Please pad the metal plate that stands beside each of the patient's hips. Positions are from the hip axis, seen from the side.

The plate's inner face is flat, with flush screws. Its front and lower edges lie 58 mm from the axis, with 58 mm corner radii; from 24 mm behind the axis the lower edge rises at 45°. Its top edge is 117 mm up, and it runs on backward. The patient's back rests 90 to 130 mm behind the axis.

A strap clamp, 44 × 20 mm, is screwed to the plate 85 mm behind and 98 mm up. Its 40 mm strap hangs from it, lying on the plate at first; from 27 mm below the clamp's centre it hangs 10 mm clear of the plate. The socket of its buckle, 46 mm wide, hangs 81 to 111 mm below the clamp's centre, 8.5 mm clear of the plate.

Side contact only, no weight. The pad must come off for washing. Two per machine, 200 a year, one shape for both sides.

The strap's buckle sets the thickness. Its socket hangs over the pad's sloping lower edge, 8.5 mm off the plate; the strap itself hangs 10 mm off. The pad is cut from flat sheet and held by hook and loop, so it comes off for washing.

The foam is 5 mm thick, on about 3 mm of closed hook and loop. Foam and fastening take 8 mm, with 0.5 mm to spare under the socket and 2 mm under the strap. Foam of 8 mm would stand 11 mm off the plate, 2.5 mm more than the socket leaves.

Its outline follows the plate 7 mm inside the edge: 51 mm in front of and below the axis, 110 mm up. The foam then doesn't overhang where clothing could peel it. It ends 125 mm behind the axis, about where the patient's back is.

A notch 48 mm wide is cut down from the top edge to 60.5 mm above the axis. It leaves 2 mm on each side of the clamp, and room for the strap to bend outward before it crosses the foam. The sheet is the same on both faces, so one pattern serves left and right.

The model, in FreeCAD:

```python
"""Hip pad."""

import math
import FreeCAD as App
import Part
from FreeCAD import Vector

HIP_PLATE_R = 58
HIP_PLATE_TOP = 117
HIP_PLATE_HEEL = 135
HIP_PAD_T, HIP_PAD_INSET = 5, 7  # foam alone; with 3 of hook and loop it passes under the buckle's socket
HIP_TAB_AT = (85, 98)
HIP_TAB_DROP = 75
CLAMP_SIZE = (44, 20, 4)


def outline(corners):
    """A flat shape from corners (x, y, radius)."""
    points = [Vector(x, y, 0) for x, y, radius in corners]
    arcs = []
    for k, point in enumerate(points):
        radius = corners[k][2]
        back = (points[k - 1] - point).normalize()
        ahead = (points[(k + 1) % len(points)] - point).normalize()
        half = back.getAngle(ahead) / 2
        reach = radius / math.tan(half)
        middle = (back + ahead).normalize() * (radius / math.sin(half) - radius)
        arcs.append((point + back * reach, point + middle, point + ahead * reach))
    edges = []
    for k, arc in enumerate(arcs):
        edges.append(Part.Arc(*arc).toShape())
        edges.append(Part.LineSegment(arc[2], arcs[(k + 1) % len(arcs)][0]).toShape())
    return Part.Face(Part.Wire(edges))


def hip_outline(inset, rear):
    r, top = HIP_PLATE_R - inset, HIP_PLATE_TOP - inset
    slope = 45
    chin = r * math.tan(math.radians(slope / 2))
    return outline([(rear, top, 1 + inset), (-r, top, r), (-r, -r, r), (chin, -r, r - 1), (rear, rear - chin - r, 20)])


pad = hip_outline(HIP_PAD_INSET, HIP_PLATE_HEEL - 10).extrude(Vector(0, 0, HIP_PAD_T))
pad.translate(Vector(0, 0, -HIP_PAD_T / 2))

x, y = (CLAMP_SIZE[0] + 4) / 2, HIP_TAB_DROP / 2
tab = outline([(x, y, 4), (-x, y, 4), (-x, -y, 4), (x, -y, 4)]).extrude(Vector(0, 0, 2 * HIP_PAD_T))
tab.translate(Vector(*HIP_TAB_AT, -HIP_PAD_T))

result = pad.cut(tab).removeSplitter()
Part.show(result)
```
